Chips from a cyclone slide through two leaning chutes to two drums. Each chute is closed from two halves along the vertical plane through its axis, and this is the right-hand half. The datum is the centre of the plate above, on its underside; x points to the drum.

- Plate: its opening reaches x = 199 mm and is 174 mm to each side at x = 0.
- The opposite chute meets this one on the plane x = 0.
- Spout below: upright steel tube, 303 mm outside, 1.2 mm wall, axis at x = 360 mm. Its end is cut on a plane that crosses this axis 333 mm down and rises 27.3° away from the cyclone.
- Airtight at 5 kPa suction, smooth inside for dry chips.
- 400 a year.

The chute has to shrink from a wide opening to a 303 mm spout while moving sideways. A plain 303 mm pipe would leave a broad shelf at the opening's sides, so the chute is a cone that widens upward by 4° a side, leaning 54.5° from upright.

Cone and spout touch one common sphere of 303 mm, centred where their axes cross. Two such pipes always meet in a flat cut, so the joint is a simple mitre. Flat cuts also end the chute under the plate and against its opposite, where the two form a curved crotch.

The half is 1.2 mm steel sheet, laser cut in the flat and rolled in short passes, which is easy as the piece stays open. It is then welded to its other half, with 0.1 mm left at the seam, 0.05 mm by each, and powder coated.

The taper makes the underside 4° flatter than the axis, so the lowest line slopes only 31.5° from level. Whether damp or stringy chips slide there must be tried.

CAD program (CadQuery, mm):

```python
"""Right chute.

The origin is where the axes of chute and spout cross, 360 mm towards the drum and 326 mm below the brief's datum.
z runs up the chute's axis, which leans 54.5 degrees from upright towards the cyclone. Heights named _Z count from the floor.
"""

from math import atan, cos, degrees, radians, sin, tan
import cadquery as cq

DUCT_T = 1.2
FAN_T = 2
PLATE_T = 4
FIT = 0.05
THROAT_Z = 1673
NECK_H, DRUM_Y, CHUTE_Z, CHUTE_LEAN, CHUTE_FLARE = 113, 360, 1228, 54.5, 4  # the axes of chute and spout cross at CHUTE_Z
HOSE_D = 305
SPOUT_D = HOSE_D - 2  # the hose slips on
COLLAR_Z = THROAT_Z - PLATE_T - NECK_H
ROOM = 2000  # more than the chute's length


def skin(body, wall):
    """The conical face of a body as sheet with square edges: inside it, or outside if wall is negative."""
    return cq.Workplane(obj=body.faces("%CONE").val().thicken(-wall))


def mitre(z, angle, d, end=1):
    """The plane that ends a duct at z, long on the +x side, set back so that its square edge clears the next duct."""
    slope = tan(radians(angle))
    return cq.Plane(
        origin=(0, 0, z - end * slope * (DUCT_T + FIT) / 2),
        xDir=(0, 1, 0),
        normal=(slope * (1 - DUCT_T / d), 0, -end),
    )


LEANING, FLARING = radians(CHUTE_LEAN), radians(CHUTE_FLARE)
CHUTE = cq.Location((DRUM_Y, 0, CHUTE_Z), (0, -CHUTE_LEAN, 0))
CHUTE_ENDS = [(SPOUT_D / 2 / cos(FLARING) + z * tan(FLARING), z) for z in (-SPOUT_D / 3, 2 * DRUM_Y - SPOUT_D / 3)]  # (r, z)
MITRE_TILT = degrees(atan(sin(LEANING) / (cos(LEANING) + cos(FLARING))))
MITRE_DROP = SPOUT_D / 2 * sin(FLARING) / (cos(LEANING) + cos(FLARING))


def chute_body():
    (r0, z0), (r1, z1) = CHUTE_ENDS
    return cq.Workplane(obj=cq.Solid.makeCone(r0, r1, z1 - z0, cq.Vector(0, 0, z0), cq.Vector(0, 0, 1)))


def make_left_chute():
    # Half of a round pipe that tapers a little; it meets the opposite pipe in a curved crotch under the plate
    above_mitre = (
        cq.Workplane(mitre(-MITRE_DROP, CHUTE_LEAN - MITRE_TILT, SPOUT_D, -1))
        .rect(ROOM, ROOM)
        .extrude(ROOM)
    )
    quarter = (
        cq.Workplane("XY")
        .box(ROOM, ROOM, COLLAR_Z - FAN_T - FIT, centered=False)
        .translate((DUCT_T / 4, FIT, 0))
    )
    body = chute_body().intersect(above_mitre).intersect(quarter.val().moved(CHUTE.inverse))
    return skin(body, DUCT_T)


result = make_left_chute().mirror("XZ")
```
